- Links a gear wheel below to a propeller's stem above, in a small quadcopter.
- Datum: lower face of the lower bush, upward positive (mm).
- Bushes: oil-filled bronze, bore 2.0, from 0 to 2 and from 12 to 14. They are in place before the shaft goes in from below.
- Wheel: plastic hub from -3.4 to -0.4, fitted before the shaft enters the bushes, bored to suit.
- Stem: plastic, fitted afterwards, grips from 14 to 20, bored to suit.
- 5 mN·m, 7,000 rpm, 0.4 N upward from the propeller.
- Make 200,000 a year.

The shaft has to enter the bushes with its wheel already on, so everything above the wheel must pass a 2.0 mm bore. That sets a stepped shape, largest at the bottom.

A head 3 mm across and 0.7 thick sits under the wheel and passes the thrust into its hub. Above it a 2.05 mm knurl drives the wheel. The journal is 1.97 mm, for 0.03 mm of play. The tip is 1.75 mm over 6 mm, and its knurl may rise to 1.9 mm and still pass the bushes.

Torsion is small: 16 x 5/(π x 1.75³) = 5 MPa at the tip.

At 200,000 a year I head it from stainless 304 wire, which forms head and steps with little waste. The knurls follow, and only the journal is ground, since only it runs in a bearing. A 0.15 mm chamfer leads the tip in.

CAD program (FreeCAD, mm):

```python
"""Rotor shaft. Upward is positive; the brief's datum, the lower face of the lower bush, lies at z = -7.4 here."""

import FreeCAD as App
import Part
from FreeCAD import Vector

MOTOR_Z = -6.6
PINION_Z = MOTOR_Z - 4.2
BUSH_PROUD = 0.2
TOWER_Z = (MOTOR_Z - 0.6, 6.4)
END_FLOAT = 0.4
HUB_Z = (PINION_Z, TOWER_Z[0] - BUSH_PROUD - END_FLOAT)
SHAFT_D, KNURL_D, SHAFT_HEAD, TIP_D, TIP_L = 1.97, 2.05, (3, 0.7), 1.75, 6
STEM_Z = TOWER_Z[1] + BUSH_PROUD


def post(d, root, tip):
    """A round step of this diameter from root to tip."""
    return Part.makeCylinder(d / 2, tip - root, Vector(0, 0, root))


def edges_at(shape, z):
    """The edges centred at this height."""
    return [e for e in shape.Edges if abs(e.CenterOfMass.z - z) < 1e-4]


def make_rotor_shaft():
    head = post(SHAFT_HEAD[0], HUB_Z[0] - SHAFT_HEAD[1], HUB_Z[0])
    head = head.makeFillet(0.3, edges_at(head, HUB_Z[0] - SHAFT_HEAD[1]))
    knurl = post(KNURL_D, HUB_Z[0], HUB_Z[1] - 0.2)  # knurled for the gear
    journal = post(SHAFT_D, HUB_Z[0], STEM_Z)
    tip = post(TIP_D, STEM_Z, STEM_Z + TIP_L)  # knurled for the stem: the crests rise to 1.9 at most, and pass the bushes
    shaft = head.multiFuse([knurl, journal, tip]).removeSplitter()
    return shaft.makeChamfer(0.15, edges_at(shaft, STEM_Z + TIP_L))


result = make_rotor_shaft()
Part.show(result)
```
